- Closes the long side of a benchtop machine's base, front and rear. 200 a year.
- Datum: middle of the lower edge, on the inner face.
- It lies against two end plates with M3 threads at x = ±211, heights 25 and 105. The base is 430 long; the deck's top is at height 130. The deck's skirt hangs 0.3 mm inside the datum face, behind the whole notch, down to height 108.
- A moving plate, 5 thick, sticks out of the base at heights 102 to 107 and sweeps x = -127 to +126. Outside the panel it carries a foot or a tower, which rises from height 107.
- The tower is 87 wide, and its face passes 4 mm outside the datum face.
- A 15 mm square drip gutter is bonded inside, from x = -205 to +127. Its high end reaches height 101, and it falls one degree.
- Technicians pull the panel straight off with the moving parts in place, parked near mid-travel.
- Indoors, with splashes of water.

The panel has to come off past a foot that stands outside it, so a closed slot won't do. I cut a notch that is open at the top: 260 mm long, which leaves 3 and 4 mm at the ends of the plate's sweep, and down to height 101, 1 mm under the plate. That is also the gutter's top, so the gutter has metal behind it all along. The deck's skirt closes the notch from behind, all but a slot 7 mm high for the plate.

The sheet is 2 mm thick, and the tower passes with another 2 mm to spare. The outline is 430 x 129.5 mm, so the upper edge stays 0.5 mm below the deck. Four 3.4 mm holes take the M3 screws.

It's a flat piece of 5052, laser-cut and powder-coated white against splashes. The laser leaves sharp edges, where powder coats thinly and hands take hold, so I break them by 0.3 mm before coating, all round both faces and at the holes too. The program still leaves the notch's two upper corners sharp through the thickness of the sheet; a file gives them the same break before coating. Where the notch begins, the gutter has already fallen 1.3 mm, so its bond stays clear of the break. The shape is symmetrical about its middle, so one part serves front and rear.

The part in build123d (millimetres):

```python
"""Side panel. White; front and rear are alike. Origin: middle of the inner face's lower edge."""

from build123d import *

CLEARANCE = {2: 2.4, 2.5: 2.9, 3: 3.4, 4: 4.5, 5: 5.5}
BASE_L = 430
DECK_Z = 135
FEET_H = 5
SHEET = 2
EDGE_BREAK = 0.3  # on the cut edges, under the powder
PANEL_TOP, NOTCH_L, NOTCH_Z = DECK_Z - 0.5, 260, 106
PLATE_T = 8
END_X = (BASE_L - PLATE_T) / 2
SIDE_SCREW_Z = (30, 110)
REAR = (0, 1, 0)
BELOW = (Align.CENTER, Align.CENTER, Align.MAX)
SIDES = (-1, 1)


def on(points, way):
    """A place at each point, with its z along the way."""
    return [Plane(origin=p, z_dir=way).location for p in points]


def holes(points, way, d, depth):
    """Flat-bottomed or through holes in the face that looks along the way."""
    with Locations(*on(points, way)):
        Cylinder(d / 2, depth, align=BELOW, mode=Mode.SUBTRACT)


high = PANEL_TOP - FEET_H
with BuildPart() as panel:
    with BuildSketch(Plane.XZ):
        RectangleRounded(BASE_L, high, 1, align=(Align.CENTER, Align.MIN))
        with Locations((0, high)):
            RectangleRounded(NOTCH_L, 2 * (PANEL_TOP - NOTCH_Z), 1, mode=Mode.SUBTRACT)
    extrude(amount=SHEET)
    holes([(s * END_X, 0, z - FEET_H) for s in SIDES for z in SIDE_SCREW_Z], REAR, CLEARANCE[3], SHEET)
    rims = panel.edges().group_by(Axis.Y)  # outer face first, inner face last
    chamfer(rims[0] + rims[-1], EDGE_BREAK)

result = panel.part
```
